- Covers the drive electronics on the back of a laboratory robot's arm.
- Datum: the centre of the circuit board, on the flat aluminium plate behind which it sits.
- Board: 80 x 66 mm, its outer face 4.6 mm off the plate. Sockets open over both 80 mm edges; cables up to 5 mm thick leave them about 7 mm off the plate.
- Plate: upright in use, with the board's 80 mm edges vertical; M3 threads, 4.8 mm deep, at ±51.5 mm along the board and ±25 mm across.
- Nothing may stand more than 27 mm off the plate.
- Most heat goes into the plate; the rest must leave through the air, at up to 40 °C.
- Load: handling only.
- 300 a year.

A light cover with no load and 300 a year suits laser-cut and bent sheet: 1 mm 5052, which takes a 1 mm inside radius, then tumbled and left bare.

The box is 90 x 78 mm and 24 mm deep. That leaves 3 mm to the limit behind it and 24 - 1 - 4.6 = 18.4 mm for components. Two opposite sides turn out into flanges, 112 mm over all, which reach the threads beside the board.

The other two sides are only low lips, 8 and 12 mm high. They stiffen the floor and leave openings of 16 and 12 mm next to the plate, where the cables come out. The corners stay open, so the four walls bend without meeting and need no welding.

Seven slots, 30 x 3 mm, let warm air out of the floor.

CAD program (CadQuery, mm):

```python
"""Case. The origin is at the board's centre, on the outside of the case's floor; x runs along the board's 80 mm edges, z toward the plate, which lies at z = 24."""

import cadquery as cq

CLEAR = {2: 2.4, 2.5: 2.9, 3: 3.4, 4: 4.5}  # ISO 273 medium

CASE_W, CASE_L, CASE_H, CASE_T, CASE_FLANGE, CASE_HOLES = 90, 78, 24, 1, 11, (103, 50)
CASE_LIPS, CASE_VENTS, CASE_VENT, CASE_RELIEF = (8, 12), 7, (30, 3), 3
CASE_SCREWS = [(i * CASE_HOLES[0] / 2, k * CASE_HOLES[1] / 2) for i in (-1, 1) for k in (-1, 1)]


t = r = CASE_T
x, y, edge = CASE_W / 2 - t - r, CASE_L / 2 - t - r, CASE_W / 2
side, lip = y - CASE_RELIEF, x - CASE_RELIEF

# Floor, side walls and flanges
walls = (
    cq.Workplane("XZ")
    .moveTo(0, 0)
    .lineTo(x, 0)
    .tangentArcPoint((t + r, t + r))
    .lineTo(edge, CASE_H - t - r)
    .tangentArcPoint((r, r))
    .lineTo(edge + CASE_FLANGE, CASE_H - t)
    .lineTo(edge + CASE_FLANGE, CASE_H)
    .lineTo(edge + r, CASE_H)
    .tangentArcPoint((-t - r, -t - r))
    .lineTo(edge - t, t + r)
    .tangentArcPoint((-r, -r))
    .lineTo(0, t)
    .close()
    .extrude(side, both=True)
    .mirror("YZ", union=True)
)

# Floor and the lips at its ends
lips = (
    cq.Workplane("YZ")
    .moveTo(-CASE_L / 2, CASE_LIPS[0])
    .lineTo(-CASE_L / 2, t + r)
    .tangentArcPoint((t + r, -t - r))
    .lineTo(y, 0)
    .tangentArcPoint((t + r, t + r))
    .lineTo(CASE_L / 2, CASE_LIPS[1])
    .lineTo(CASE_L / 2 - t, CASE_LIPS[1])
    .lineTo(CASE_L / 2 - t, t + r)
    .tangentArcPoint((-r, -r))
    .lineTo(-y, t)
    .tangentArcPoint((-r, r))
    .lineTo(-CASE_L / 2 + t, CASE_LIPS[0])
    .close()
    .extrude(lip, both=True)
)

vents = cq.Workplane("XY").rarray(1, 2 * CASE_VENT[1], 1, CASE_VENTS).slot2D(*CASE_VENT).extrude(t)
screws = cq.Workplane("XY", origin=(0, 0, CASE_H)).pushPoints(CASE_SCREWS).circle(CLEAR[3] / 2).extrude(-t)

case = walls.union(lips).cut(vents).cut(screws)

result = case
```
